- What it does: the fixed pin on which the outer end of a small underwater propeller's hub turns.
- Datum: the end face of the acetal cup that carries it. The cup has a blind hole on its axis, 4 mm across and 5.5 deep.
- The hub's PET bush has a 4.00 bore and lies from 1.0 to 8.0 beyond the datum.
- Speed 5,700 rpm both ways, lubricated by the water round it, salt and sometimes gritty.
- Thrust: 13 N either way along the axis. Outwards, it tries to pull the propeller off and the pin out of the cup.
- The propeller must come off with a hand tool, to clear weed.
- 240 a year.

A journal that runs wet in salt and grit should not rust or rely on a coating, so it is turned from 316 bar and passivated.

The journal is 3.94 across, which gives the bush 0.06 of play for its water film. The inner end is knurled to 4.09 and pressed 5 deep into the cup. Over that grip the 13 N pull is only about 0.2 MPa.

A collar, 7.5 across and 0.8 thick, stops the pin at the right depth and takes inward thrust from the bush. It also keeps the bush off the cup.

Outward thrust goes through a loose washer to an E-clip in a 3.2 groove, 9 from the cup. The groove still has 8 mm² of steel, so 13 N makes 1.6 MPa. The clip comes off sideways with a screwdriver, and the propeller follows.

CAD program (FreeCAD, mm):

```python
"""Stem. z runs outwards along the axis; the cup's end face, the datum, is at z = 61.5."""

import FreeCAD as App
import Part
from FreeCAD import Vector

CUP_END = 61.5
STEM_D = 4
BUSH_Z = 62.5
CLIP_Z = 70.5
STEM = [(3.5, CUP_END - 5), (STEM_D + 0.09, CUP_END - 4.5), (STEM_D + 0.09, CUP_END), (7.5, CUP_END), (7.5, BUSH_Z - 0.2),
        (STEM_D - 0.06, BUSH_Z - 0.2), (STEM_D - 0.06, CLIP_Z + 1.7), (3.3, CLIP_Z + 2)]  # knurled where it is pressed in
CLIP_GROOVE = (3.2, CLIP_Z, 0.65)  # DIN 6799


def half_section(outline):
    """The face between the z axis and an outline of (diameter, z)."""
    corners = [(0, outline[0][1]), *outline, (0, outline[-1][1]), (0, outline[0][1])]
    return Part.Face(Part.makePolygon([Vector(d / 2, 0, z) for d, z in corners]))


def turn(outline):
    return half_section(outline).revolve(Vector(0, 0, 0), Vector(0, 0, 1), 360)


def groove(root_d, z, width):
    """An outside groove from z upward."""
    base = Vector(0, 0, z)
    return Part.makeCylinder(root_d / 2 + 4, width, base).cut(Part.makeCylinder(root_d / 2, width, base))


result = turn(STEM).cut(groove(*CLIP_GROOVE))
Part.show(result)
```
